- Holds a 20 mm gear shaft in two 20 x 42 x 12 ball bearings in a robot's wrist. Used at two places.
- Datum: the end that enters the casting; mm along the axis.
- Bearings at 0 to 12 and 16 to 28. The upper one is pressed in first; the lower must slide in on the bench, yet sit tight once installed.
- The casting's bore is 59 mm, at least 12 mm deep from the datum.
- At one place, a 60 x 78 x 10 bearing floats round the cartridge at 15 to 25, and a 70 mm lip seal runs on it at 25 to 30. The cartridge enters through that bearing.
- At the other place, the casting's bore widens to 60.2 mm at 14 and ends at 25 in a flat face, in a recess 72 mm wide. The cartridge seats on that face.
- A gear 88 mm across turns at 32.
- Loads: about 1.6 kN at the upper bearing from the gear; about 3.2 kN at the lower and 1.9 kN at the upper from a bevel gear on the shaft's other end, below the datum; up to 4.5 kN from the floating bearing.
- 2,000 a year.

The hard point is a bearing that slides in on the bench and ends up tight. The lower seat is bored to 42.04 mm, and the nose round it is ground to 59.08. Pressed into the 59 mm casting, the nose shrinks and closes the seat on the bearing. The upper seat is 42 mm for an ordinary press fit. A 37 mm land between them keeps the bearings 4 mm apart.

Outside, the diameters rise in the order of entry. The nose passes the floating bearing with 0.9 mm to spare. The journal behind it is 59.96 mm, so that bearing can slide. A 65 mm step stops its inner ring, and at the other place seats on the casting's face. A 70 mm collar carries the seal lip, with a slight cone to lead the lip on.

The total length of 31 mm clears the gear by 1 mm. It is turned from C45, and the nose, journal and collar are then ground.

The part in CadQuery (millimetres):

```python
"""Cross cartridge. The brief's datum lies at z = 40, and the part rises from it."""

import cadquery as cq

LEAD_IN = 0.5

CASE_FLOOR = 65
CARTRIDGE_NOSE = 59  # it passes through the bearing that floats on the journal behind it
FORK_SEAL_TOP = CASE_FLOOR + 5  # a lip seal above that bearing runs on the cartridge's collar and closes the gear case
CARTRIDGE_TOP = FORK_SEAL_TOP + 1

# Points (d, z) along the turned steps, with a lead-in at each proud edge
outside = [
    (CARTRIDGE_NOSE + 0.08 - 2 * LEAD_IN, 40),
    (CARTRIDGE_NOSE + 0.08, 40 + LEAD_IN),
    (CARTRIDGE_NOSE + 0.08, 55),
    (59.96, 55),
    (59.96, CASE_FLOOR),
    (65, CASE_FLOOR),
    (65, CASE_FLOOR + 1),
    (70 - 2 * LEAD_IN, CASE_FLOOR + 1),
    (70, CASE_FLOOR + 1 + LEAD_IN),
    (70, FORK_SEAL_TOP),
    (69, CARTRIDGE_TOP),
]
inside = [
    (42.04 + 2 * LEAD_IN, 40),
    (42.04, 40 + LEAD_IN),
    (42.04, 52),
    (37 + 2 * LEAD_IN, 52),
    (37, 52 + LEAD_IN),
    (37, 56 - LEAD_IN),
    (37 + 2 * LEAD_IN, 56),
    (42, 56),
    (42, CARTRIDGE_TOP - LEAD_IN),
    (42 + 2 * LEAD_IN, CARTRIDGE_TOP),
]

result = (
    cq.Workplane("XZ")
    .polyline([(d / 2, z) for d, z in outside + inside[::-1]])
    .close()
    .revolve(360, (0, 0, 0), (0, 1, 0))
)
```
